The shaft of a drone's outrunner motor ties the rotating bell to its bearings and centres the propeller, at up to 4,500 rpm and 118 N of upward pull. Heights count from the motor's mounting face: two bearings with 12 mm bores lie at 0.1 to 6.1 mm and 19.5 to 25.5 mm with a spacer between their inner rings, the bell's 13 mm bore runs from 25.5 to 35.5 mm, and the propeller has a 17 mm pilot bore and sits on the bell's top. The propeller is screwed to the bell, so the shaft passes no drive torque; a washer with a 4.5 mm hole must clamp the inner rings from below, in spray mist.

The main load is the pull, and it should not hang on a press fit alone. So the shaft has a 17 mm head, 1.5 mm high, on top of the bell: the bell lifts against its underside, and the same head centres the propeller.

Below it a 13.04 mm seat presses into the bell's 13 mm bore. The journal is 12.006 mm, a light press in the inner rings. A short cone between the two leads the seat into the bell. Seat and journal are turned in one chucking, because any offset between them would make the rotor wobble.

The journal ends at 0.3 mm, 0.2 mm inside the lower ring, so the washer clamps the rings and not the shaft's end. An M4 thread, 8 mm deep, takes its screw; 118 N on 8.8 mm² is 13 MPa.

Stainless steel 303 resists the mist and turns cleanly.

CAD program (FreeCAD, mm):

```python
"""Motor shaft."""

import FreeCAD as App
import Part
from FreeCAD import Vector

PITCH = {2.5: 0.45, 3: 0.5, 4: 0.7, 5: 0.8, 6: 1.0}
MOTOR_H = 35.5
PILOT_D = 17
PILOT_H = 1.5
SHAFT_D = 12
SHAFT_SEAT_D = 13
BEARING_W = 6
BEARING_Z = (0.1, 19.5)
BEARING_TOP = BEARING_Z[1] + BEARING_W
JOURNAL_D = SHAFT_D + 0.006
SHAFT_THREAD, SHAFT_CENTRE, SHAFT_END = 8, 1.5, BEARING_Z[0] + 0.2  # it ends short, so that the retainer clamps the inner rings
Z = Vector(0, 0, 1)


def rod(start, along, d, length):
    return Part.makeCylinder(d / 2, length, start, along)


def tapped(start, along, d, depth):
    """A blind thread, with its core hole three pitches deeper."""
    thread = rod(start, along, d, depth)
    core = rod(start, along, d - PITCH[d], depth + 3 * PITCH[d])
    return thread.fuse(core)


def lead_in(start, along, d, size=0.4):
    return Part.makeCone(d / 2 + size, d / 2, size, start, along)


def section(*points):
    """Half the section of a round piece: (radius, height) from corner to corner."""
    corners = [Vector(r, 0, h) for r, h in points]
    return Part.Face(Part.makePolygon(corners + corners[:1]))


SHAFT_PROFILE = [(0, SHAFT_END), (SHAFT_D / 2 - 0.6, SHAFT_END), (JOURNAL_D / 2, SHAFT_END + 0.6),
                 (JOURNAL_D / 2, BEARING_TOP + 0.2), (SHAFT_SEAT_D / 2 + 0.02, BEARING_TOP + 1.4), (SHAFT_SEAT_D / 2 + 0.02, MOTOR_H), (PILOT_D / 2, MOTOR_H),
                 (PILOT_D / 2, MOTOR_H + PILOT_H - 0.4), (PILOT_D / 2 - 0.4, MOTOR_H + PILOT_H), (0, MOTOR_H + PILOT_H)]


def make_motor_shaft():
    part = section(*SHAFT_PROFILE).revolve(Vector(0, 0, 0), Z, 360)
    part = part.cut(tapped(Vector(0, 0, SHAFT_END), Z, 4, SHAFT_THREAD))
    part = part.cut(lead_in(Vector(0, 0, MOTOR_H + PILOT_H), Vector(0, 0, -1), 0, SHAFT_CENTRE))
    return part.removeSplitter()


result = make_motor_shaft()
Part.show(result)
```
